- Joins two collars behind a lamp's sliding stem and ends its travel both ways.
- Datum: the stem's axis, and the middle of the lower collar.
- Collars: 38 mm high, middles 387 mm apart, inside of their back walls 17.7 mm from the axis. The stem's face is at 10 mm and must stay clear.
- At each collar's middle an M6 nylon set screw bears on the stem from this part.
- A rubber buffer 6 mm across sits on the top end, 406 mm above the datum. A screw head on the stem must be stopped 19 mm below the datum.
- An M4 x 8 earth screw with a terminal and washers 8 mm across goes on the back, between the collars and near the upper one.
- Loads: 17 N sideways at the upper collar, shared with a second part in front; 75 N down on the top end.
- Indoors. Quantity: 100 a year.

A stock section is enough here: bright mild steel bar, 18 x 6 mm, sawn to 425 mm so that its two ends are the stops. Of the 7.7 mm between stem and collar, 6 mm of steel leaves 1.7 mm clear. It also gives the M6 screws six turns of thread.

The M4 hole lies 36 mm below the upper M6 hole. The earth washers then clear the collar's lower edge by 13 mm. The hole is tapped right through, and its thread and the spot under the washer are masked when the bar is blackened, because the earth contact needs bare metal.

The sideways load bends the bar little. Half of 17 N on half of the 349 mm between the collars gives 1,480 N mm. At the M4 hole, with 14 mm of width left, that is at most 18 MPa.

CAD program (OpenSCAD, mm):

```openscad
// Back strap.

$fn = 96;

COLLAR_H = 38;
LOWER_Z = 314;  // the collars' middles above the floor, where the set screws are
UPPER_Z = 701;
STRAP_W = 18;  // they stand clear of the stem
STRAP_T = 6;
GUIDE_D = 6;
EARTH_SCREW = [4, 8, 7, 4, 3];
BOND_DOWN = 36;
BOND_Z = UPPER_Z - BOND_DOWN;
STRAP_L = UPPER_Z - LOWER_Z + COLLAR_H;
RIVET_PITCH = UPPER_Z - LOWER_Z;
eps = 0.01;

module through_hole(x, d) {
    translate([x, 0, -eps])
        cylinder(d = d, h = STRAP_T + 2 * eps);
}

// Lies flat, its lower hole at the origin, the face toward the stem on top.
module strap(hole) {
    difference() {
        translate([RIVET_PITCH / 2 - STRAP_L / 2, -STRAP_W / 2, 0])
            cube([STRAP_L, STRAP_W, STRAP_T]);
        for (x = [0, RIVET_PITCH])
            through_hole(x, hole);
    }
}

difference() {
    strap(GUIDE_D);
    through_hole(BOND_Z - LOWER_Z, EARTH_SCREW[0]);
}
```
